This is the rolling base of a push-along toy that straddles a small load, so its middle must stay open to the front and below, clear of jaws that swing out to 33.5 mm each side of centre and of loads that reach back to x = 18 mm. Measured from its lower rim, midway between the axles, with x toward the tail, it takes four 4 mm stub axles, their inner 7 mm knurled up to 4.15 mm, at x ±45.5, 11 mm up, pressed in from outside with tips at y ±37; hubs run against it at y ±45.7, with 40 mm tyres from y ±46.7 outward. Four 8 mm posts of the body above stand 24 mm up at (-15.5, ±45) and (37, ±33), each held by a 2.5 mm screw from below, and a 1.5 mm floor plate sits 2.2 mm up with screws at (-54.5, ±40.25), and from it a well, 8.5 mm wide at its foot and 8.2 mm at its top, rises to 22.2 mm under each post and takes that post's screw; a leaning child puts 74 N on each rear post and up to 129 N on one wheel, each wheel must bear an outward pull of 70 N, and 100,000 are needed a year.

The open middle makes the chassis a U, with a bay 70 mm wide and a closed deck at the tail. It is moulded in ABS with 1.8 mm walls, open below, and four side slides form the wheel arches and axle holes.

No front axle can cross the bay, and the rear wheels use the same stub axles, so each is held in a blind boss over 8.7 mm. With 129 N at the tyre's middle, 8.25 mm out, the hole's edge sees about 129 / (4 × 8.7) × (1 + 6 × 12.6 / 8.7) = 36 MPa. That is near the limit of ABS, so the first mouldings should be tried with 129 N on one rear wheel. To keep the rear bosses from tilting as well, a rib ties the two together and a thicker strip of roof joins it to each rear post socket; neither lowers the pressure in the hole. A pull of 70 N on a wheel asks 70 / (π × 4 × 7) = 0.8 MPa of grip along the knurl. A pressed axle holds mainly by friction, so at a friction of 0.3 the boss must keep pressing on it with 0.8 / 0.3 = 2.7 MPa, and ABS slackens with time. The first mouldings should therefore also be tried with a pull of 70 N on each wheel, some weeks after the axles are pressed in.

The posts stand on 1.8 mm floors inside collars, with sockets of 8.2 mm. Small raised faces at y ±45.7 take the hubs' side thrust and keep the tyres at least 1 mm off the flanks. The arches have a 22 mm radius, 2 mm more than the tyres. Side ribs, seam marks and the round port are styling.

The model, in CadQuery:

```python
"""Chassis."""

import math
import cadquery as cq

WALL = 1.8
RIB = 1.1
DRAFT = 1.0
CORE_DRAFT = 0.5
PLAY = 0.1
PILOT_D = 2.0
CLEAR_D = 2.8
WHEELBASE = 91
TYRE_D = 40
HUB_Y = 45.9
BEARING_L = 10.9
END_PLAY = 0.4
AXLE_D = 4
AXLE_L = 20
AXLE_GRIP = 0.04
AXLE_Z = TYRE_D / 2
AXLE_HEAD_Y = HUB_Y + BEARING_L + END_PLAY / 2
AXLE_TIP_Y = AXLE_HEAD_Y - AXLE_L
CHASSIS_Z, CHASSIS_H, RAIL_H = 9, 24, 22.5
CHASSIS_NOSE, CHASSIS_TAIL = -63, 63.5
BAY_HALF, BAY_END, RAIL_Y = 35, 28.5, 45.5
RAIL_MIDDLE = (BAY_HALF + RAIL_Y) / 2
FLARE_X, FLARE, FLARE_R = -49, 1.5, 20
NOSE_R, BAY_R, TAIL_R, EDGE_R = 5, 4, 9, 1.5
BOX_Y, BOX_EDGE_R, STEP_X = 55.5, 2, 26.5
ARCH_R, ARCH_Y = 22, 44
BULKHEAD_X, FENDER_X = 22, 31
STRAKE_X, STRAKE_PITCH, STRAKE_D, STRAKE_H, STRAKES = 8.5, 3.7, 3, 21, 3
LUG_X, LUG_H = -54.5, 5.5
DECK_RISE, DECK_INSET = 2, 1.2
PLINTH_X, PLINTH_R, PLINTH_H = 66, 19.5, 1.5
PORT_X, PORT_D, PORT_DEEP, PORT_RIM_H = 54.5, 12, 8, 1
SILL_H, SILL_T = 5, 0.5
BOX_SEAM_X, BOX_SEAM_Z, BOX_SEAM_W, BOX_SEAM_DEEP = 17, 12, 0.5, 0.3
AXLE_HIGH = AXLE_Z - CHASSIS_Z
AXLE_BOSS_W, AXLE_POCKET_W, THRUST_D = 7.4, 4.2, 7
AXLE_BOSSES = ((-WHEELBASE / 2, RAIL_H - WALL), (WHEELBASE / 2, CHASSIS_H + DECK_RISE - WALL))
COVER_Z, COVER_T, RAIL_BOSS_L = 2.2, 1.5, 4.2
RAIL_SCREWS = [(LUG_X, s * RAIL_MIDDLE) for s in (-1, 1)]
POST_D, COLLAR_D, COLLAR_H = 8, 10.5, 5.5
FRONT_POST, REAR_POST = (-15.5, 45), (37, 33)
POSTS = [(x, s * y) for x, y in (FRONT_POST, REAR_POST) for s in (-1, 1)]


def slope(degrees):
    return math.tan(math.radians(degrees))


def peg(d, z0, z1, draft=CORE_DRAFT):
    """A round pin that is d across at z0 and narrows toward z1; a negative draft widens it."""
    high, base, way = abs(z1 - z0), cq.Vector(0, 0, z0), cq.Vector(0, 0, z1 - z0)
    if not draft:
        return cq.Workplane(obj=cq.Solid.makeCylinder(d / 2, high, base, way))
    return cq.Workplane(obj=cq.Solid.makeCone(d / 2, d / 2 - high * slope(draft), high, base, way))


def block(x, y, z, draft=CORE_DRAFT):
    """A block over the spans x and y at z[0] that narrows toward z[1]; a negative draft widens it."""
    long, wide, high, up = x[1] - x[0], y[1] - y[0], abs(z[1] - z[0]), z[1] > z[0]
    lean = high * slope(draft)
    wedge = cq.Solid.makeWedge(long, high, wide, lean, lean, long - lean, wide - lean)
    return (
        cq.Workplane(obj=wedge)
        .rotate((0, 0, 0), (1, 0, 0), 90 if up else -90)
        .translate((x[0], y[1] if up else y[0], z[0]))
    )


def drafted(outline, z0, z1, draft=DRAFT):
    """An outline at z0, raised to z1 with draft."""
    return cq.Workplane("XY", origin=(0, 0, z0)).placeSketch(outline).extrude(z1 - z0, taper=draft)


def about(middle, width):
    return middle - width / 2, middle + width / 2


def both_sides(solid):
    return solid.mirror("XZ", union=True)


def chassis_outline(inset=0):
    """The U of the chassis at its lower rim, without the side boxes."""
    half = [(BAY_END + inset, BAY_HALF + inset), (FLARE_X, BAY_HALF + inset), (CHASSIS_NOSE + inset, BAY_HALF + FLARE + inset),
            (CHASSIS_NOSE + inset, RAIL_Y - inset), (CHASSIS_TAIL - inset, RAIL_Y - inset)]
    points = [(x, -y) for x, y in half] + half[::-1]
    return (
        cq.Sketch()
        .polygon([*points, points[0]])
        .vertices(">>X[-2]").fillet(BAY_R + inset).reset()
        .vertices(">X").fillet(TAIL_R - inset).reset()
        .vertices(">>X[1]").fillet(FLARE_R).reset()
    )


def deck_outline(inset):
    return (
        cq.Sketch()
        .push([((BAY_END + CHASSIS_TAIL) / 2, 0)])
        .rect(CHASSIS_TAIL - BAY_END - 2 * inset, 2 * (RAIL_Y - inset))
        .reset()
        .vertices().fillet(TAIL_R - inset).reset()
    )


def plinth_outline(inset):
    end = CHASSIS_TAIL - DECK_INSET - 0.5 - inset
    return (
        cq.Sketch()
        .push([(PLINTH_X, 0)])
        .circle(PLINTH_R - inset)
        .reset()
        .push([(end + PLINTH_R, 0)])
        .rect(2 * PLINTH_R, 3 * PLINTH_R, mode="s")
        .reset()
        .vertices().fillet(1).reset()
    )


def nose_relief():
    """What rounds the lower corner of each rail's nose."""
    return (
        cq.Workplane("XZ", origin=(CHASSIS_NOSE, 0, 0))
        .moveTo(NOSE_R, 0)
        .radiusArc((0, NOSE_R - 0.5), NOSE_R + 1)
        .lineTo(-30, NOSE_R - 0.5)
        .lineTo(-30, -1)
        .lineTo(NOSE_R, -1)
        .close()
        .extrude(BOX_Y + 30, both=True)
    )


def on_axle_line(solid, x):
    """Places what is built along z on the chassis' axle line at x, toward +y."""
    return solid.rotate((0, 0, 0), (1, 0, 0), -90).translate((x, 0, AXLE_HIGH))


def axle_corings(x, roof):
    # The blind hole that an axle's knurl is pressed into, and the pocket over it
    hole = peg(AXLE_D - AXLE_GRIP, AXLE_TIP_Y, RAIL_Y + 2, 0)
    pocket = block(about(0, AXLE_POCKET_W), (AXLE_HIGH - roof, -AXLE_BOSS_W / 2), (RAIL_Y + 2, AXLE_TIP_Y + 0.4))
    return [on_axle_line(coring, x) for coring in (hole, pocket)]


def wheel_arch():
    """The room for a wheel, along z from the middle of the chassis."""
    return peg(2 * ARCH_R, ARCH_Y, BOX_Y + 30, -CORE_DRAFT)


def side_box():
    """The box between two wheels, with its fender lips."""
    lean = CHASSIS_H * slope(DRAFT)
    box = (
        cq.Workplane("YZ")
        .moveTo(BAY_HALF, 0)
        .lineTo(BOX_Y, 0)
        .lineTo(BOX_Y - lean, CHASSIS_H)
        .lineTo(BAY_HALF + lean, CHASSIS_H)
        .close()
        .extrude(WHEELBASE / 2, both=True)
    )
    box = box.edges("|X").edges(">Z").edges(">Y").fillet(BOX_EDGE_R)
    box = box.edges("|X").edges(">Z").edges("<Y").fillet(1.2)
    for x in about(0, WHEELBASE):
        box = box.cut(on_axle_line(wheel_arch(), x))
    for x in ((STEP_X, WHEELBASE), (-WHEELBASE, -STEP_X)):
        box = box.cut(block(x, (BAY_HALF - 1, ARCH_Y + 0.2), (-1, CHASSIS_H + 1), -CORE_DRAFT))
    for i in range(STRAKES):
        x = STRAKE_X + (i - (STRAKES - 1) / 2) * STRAKE_PITCH
        box = box.union(strake(STRAKE_H).translate((x, BOX_Y - 0.2, 0)))
    face = BOX_Y - BOX_SEAM_Z * slope(DRAFT)
    for x in ((BOX_SEAM_X, STEP_X), (-STEP_X, -BOX_SEAM_X)):
        box = box.cut(block(x, (face - BOX_SEAM_DEEP, BOX_Y + 1), about(BOX_SEAM_Z, BOX_SEAM_W), 0))
    return box


def strake(high):
    """An upright rib with a round head."""
    return peg(STRAKE_D, 0, high + STRAKE_D / 2).edges(">Z").fillet(0.4 * STRAKE_D)


roof, box_roof, deck = RAIL_H - WALL, CHASSIS_H - WALL, CHASSIS_H + DECK_RISE

room = drafted(chassis_outline(WALL), 0, roof)
room = room.union(both_sides(block(about(0, 2 * (BULKHEAD_X - WALL)), (RAIL_MIDDLE, BOX_Y - WALL), (0, roof), DRAFT)))
room = room.edges(">Z").edges("<X").fillet(NOSE_R - WALL)
room = room.union(both_sides(block(about(0, 2 * (BULKHEAD_X - WALL - 0.5)), (BAY_HALF + WALL + 0.5, BOX_Y - WALL - 0.5), (roof, box_roof), DRAFT)))
room = room.union(drafted(deck_outline(DECK_INSET + WALL), roof, deck - WALL))
room = room.union(drafted(plinth_outline(WALL), deck - WALL, deck - WALL + PLINTH_H))
# Screw bosses, port sleeve, axle bosses and the rib that ties the rear pair together
room = room.cut(both_sides(block(about(LUG_X, RAIL_BOSS_L), (BAY_HALF + 1, RAIL_Y - 1), (COVER_Z + COVER_T, deck), -CORE_DRAFT)))
for x, y in POSTS[2:]:
    room = room.cut(peg(COLLAR_D, box_roof, deck, -DRAFT).translate((x, y, 0)))
room = room.cut(peg(PORT_D + 2 * RIB, deck + PLINTH_H - PORT_DEEP, deck + PLINTH_H, -DRAFT).translate((PORT_X, 0, 0)))
for x, _ in AXLE_BOSSES:
    boss = block(about(x, AXLE_BOSS_W), (AXLE_TIP_Y - 1.5, RAIL_Y - 1), (AXLE_HIGH - AXLE_BOSS_W / 2, deck), -CORE_DRAFT)
    room = room.cut(both_sides(boss.edges("|Y").edges("<Z").fillet(AXLE_BOSS_W / 2 - 0.5)))
tie = (WHEELBASE - AXLE_BOSS_W) / 2 + RIB
room = room.cut(block(about(tie, RIB), about(0, 2 * AXLE_TIP_Y - 2), (AXLE_HIGH - 1, deck), -CORE_DRAFT))
# Each rear socket joins the deck's wall and that rib
room = room.cut(both_sides(block((BAY_END + WALL, tie), about(REAR_POST[1], POST_D), (box_roof, deck), -DRAFT)))

chassis = drafted(chassis_outline(), 0, RAIL_H)
chassis = chassis.edges(">Z").edges("<X").fillet(NOSE_R)
chassis = chassis.faces(">Z").edges("not <X").fillet(EDGE_R)
chassis = chassis.cut(nose_relief())
chassis = chassis.union(drafted(deck_outline(DECK_INSET), roof, deck))
chassis = chassis.edges(">Z").fillet(1)
chassis = chassis.union(drafted(plinth_outline(0), deck - 0.8, deck + PLINTH_H))
chassis = chassis.union(peg(PORT_D + 2 * RIB, deck + PLINTH_H, deck + PLINTH_H + PORT_RIM_H, DRAFT).translate((PORT_X, 0, 0)))
chassis = chassis.union(both_sides(side_box()))
chassis = chassis.union(both_sides(block((FLARE_X + 2, BAY_END - BAY_R), (BAY_HALF - SILL_T, BAY_HALF + 1), (0, SILL_H), DRAFT)))
for x, _ in AXLE_BOSSES:  # thrust faces for the hubs
    chassis = chassis.union(both_sides(on_axle_line(peg(THRUST_D, RAIL_Y - 0.5, HUB_Y - END_PLAY / 2, 5), x)))
chassis = chassis.union(both_sides(strake(LUG_H).translate((LUG_X, BAY_HALF + FLARE / 2, 0))))
for posts, top in ((POSTS[:2], CHASSIS_H + COLLAR_H), (POSTS[2:], deck + COLLAR_H)):
    for x, y in posts:
        chassis = chassis.union(peg(COLLAR_D, CHASSIS_H - 0.2, top, DRAFT).translate((x, y, 0)))
chassis = chassis.cut(room)
# Pockets behind the fender lips
for x in ((BULKHEAD_X, FENDER_X), (-FENDER_X, -BULKHEAD_X)):
    chassis = chassis.cut(both_sides(block(x, (RAIL_Y + 0.3, BOX_Y - WALL), (0, box_roof), CORE_DRAFT)))
for x, y in POSTS:
    chassis = chassis.cut(peg(POST_D + 2 * PLAY, 0, COLLAR_H + DECK_RISE + 1, -CORE_DRAFT).translate((x, y, CHASSIS_H)))
    chassis = chassis.cut(peg(CLEAR_D, *about(0, 3 * WALL), 0).translate((x, y, CHASSIS_H)))
chassis = chassis.cut(peg(PORT_D, deck + PLINTH_H + PORT_RIM_H + 1, roof - PORT_DEEP, DRAFT).translate((PORT_X, 0, 0)))
for x, y in RAIL_SCREWS:
    chassis = chassis.cut(peg(PILOT_D, COVER_Z + COVER_T, roof).translate((x, y, 0)))
for x, top in AXLE_BOSSES:
    for coring in axle_corings(x, top):
        chassis = chassis.cut(both_sides(coring))

result = chassis
```
